- Underside of a submerged motor's dry can: it holds stator, shaft bearings and shaft seals, and takes their heat to the sea. 30 a year.
- Datum: z = 0 at the can's open face, up into the can.
- Can: bore 74, flange 102, face O-ring 77 x 2; four M4 screws on a 91 circle at 0°, and a 4 mm clocking pin at 112.5°.
- Stator: 70 diameter, z 3 to 26; windings to 66 diameter, from z −2 to 31.
- Magnet bell turning inside: inner diameter 34, underside at z 28.
- Shaft: two 12 x 24 x 6 bearings with a 3 mm spacer, z 9 to 24, held from above by a circlip; two 12 x 24 x 6 seals below.
- Driver's carrier ring: 73.9 diameter, seats at z 31, with an 8.2 mm notch at 180°.
- Rotor: back at z −8.
- Loads: 5 bar; 120 N downward on the shaft.

Stator, bearings and seals must share one axis, so one turned piece holds all three and the air gap does not depend on a joint. 6061-T6 carries the heat; it is hard anodised, with close fits masked.

The central boss is 32 mm across and rises 30 mm from the floor, to z 27, 1 mm clear of the bell all round and above. Its 24.01 mm bore lets the outer rings slide in on a shoulder at z 9. A groove at z 24 takes the circlip. From below, a 12.3 mm deep bore takes the two seals.

The outer jacket has a 70.05 mm seat for the bonded stator and a 1.95 mm wall inside the can's bore. A lug, 8 mm wide and 2.5 mm high, clocks the carrier.

The flange is 6 mm thick, 2 mm clear of the rotor. Under the windings only 3 mm remains. Taken as a clamped disc without the boss, it sees 0.75 × 0.5 × (34/3)² = 48 MPa at 5 bar, well under the alloy's yield.

CAD program (CadQuery, mm):

```python
"""Motor base. Holds the bearings in its boss and the stator in its jacket, and passes their heat to the sea."""

import math
import cadquery as cq

CLEAR_M4 = 4.5
SINK_M4 = 9
EDGE = 0.5  # broken edges and lead-ins
CAN_FLANGE_D = 102
CAN_PCD = 91
STATOR_Z = 3
WINDING_H = 5
STATOR_SEAT, WINDING_ROOM, WINDING_FLOOR = 70.05, 68, STATOR_Z - WINDING_H - 1
LUG_W = 8
LUG_H = 2.5
INDEX_ANGLE = 112.5
INDEX_SEAT = 3.97
BASE_T = 6
BOSS_D = 32
BOSS_H = 27
JACKET_D = 73.95
JACKET_H = 31
BEARING_OD = 24
BEARING_W = 6
BEARING_Z = 9
SPACER_L = 3
BEARING_SHOULDER = 21
BEARING_TOP = BEARING_Z + 2 * BEARING_W + SPACER_L
BEARING_SLIDE = 0.01
LIP_SEAT = 12.3
BORE_CLIP_D = 25.2
BORE_CLIP_T = 1.2


def polar(radius, angle):
    return radius * math.cos(math.radians(angle)), radius * math.sin(math.radians(angle))


def ring_of(diameter, count, first=0):
    return [polar(diameter / 2, first + k * 360 / count) for k in range(count)]


def half_section(points):
    """Half section of a turned piece, from (diameter, z) points."""
    return cq.Workplane("XZ").polyline([(d / 2, z) for d, z in points]).close()


BASE_SCREWS = ring_of(CAN_PCD, 4)
INDEX_PLACE = polar(CAN_PCD / 2, INDEX_ANGLE)
LUG_TOP = JACKET_H + LUG_H
BASE_OUTSIDE = [(JACKET_D - 2 * EDGE, LUG_TOP), (JACKET_D, LUG_TOP - EDGE), (JACKET_D, 0), (CAN_FLANGE_D - 2 * EDGE, 0), (CAN_FLANGE_D, -EDGE)]
BASE_RIM = [(CAN_FLANGE_D - 2 * EDGE, -BASE_T), (CAN_FLANGE_D, EDGE - BASE_T)]
STATOR_ROOM = [(BOSS_D - 2 * EDGE, BOSS_H), (BOSS_D, BOSS_H - EDGE), (BOSS_D, WINDING_FLOOR), (WINDING_ROOM, WINDING_FLOOR), (WINDING_ROOM, STATOR_Z), (STATOR_SEAT, STATOR_Z),
               (STATOR_SEAT, JACKET_H - EDGE), (STATOR_SEAT + 2 * EDGE, JACKET_H), (STATOR_SEAT + 2 * EDGE, LUG_TOP)]
BEARING_SEAT = [(BEARING_OD + 2 * EDGE, BOSS_H), (BEARING_OD + BEARING_SLIDE, BOSS_H - EDGE), (BEARING_OD + BEARING_SLIDE, BEARING_Z), (BEARING_SHOULDER, BEARING_Z)]
LIP_SEAL_SEAT = [(BEARING_OD + 0.8, -BASE_T), (BEARING_OD, 1 - BASE_T), (BEARING_OD, LIP_SEAT - BASE_T), (BEARING_SHOULDER, LIP_SEAT - BASE_T)]

base = half_section(STATOR_ROOM + BASE_OUTSIDE + BASE_RIM[::-1] + LIP_SEAL_SEAT + BEARING_SEAT[::-1]).revolve(360, (0, 0, 0), (0, 1, 0))

lug = cq.Workplane("XY", origin=(-JACKET_D / 2, 0, JACKET_H)).box(JACKET_D, LUG_W, LUG_H, centered=(True, True, False))
above_jacket = cq.Workplane("XY", origin=(0, 0, JACKET_H)).circle(JACKET_D).extrude(LUG_H)
base = base.cut(above_jacket.cut(lug))  # leaves the lug

base = base.copyWorkplane(cq.Workplane("XY")).pushPoints([INDEX_PLACE]).hole(INDEX_SEAT)
base = base.cut(cq.Workplane("XY", origin=(0, 0, BEARING_TOP)).circle(BORE_CLIP_D / 2).extrude(BORE_CLIP_T + 0.1))
base = (
    base.faces("<Z")
    .workplane(origin=(0, 0, -BASE_T))
    .pushPoints(BASE_SCREWS)
    .cskHole(CLEAR_M4, SINK_M4, 90)
)

result = base
```
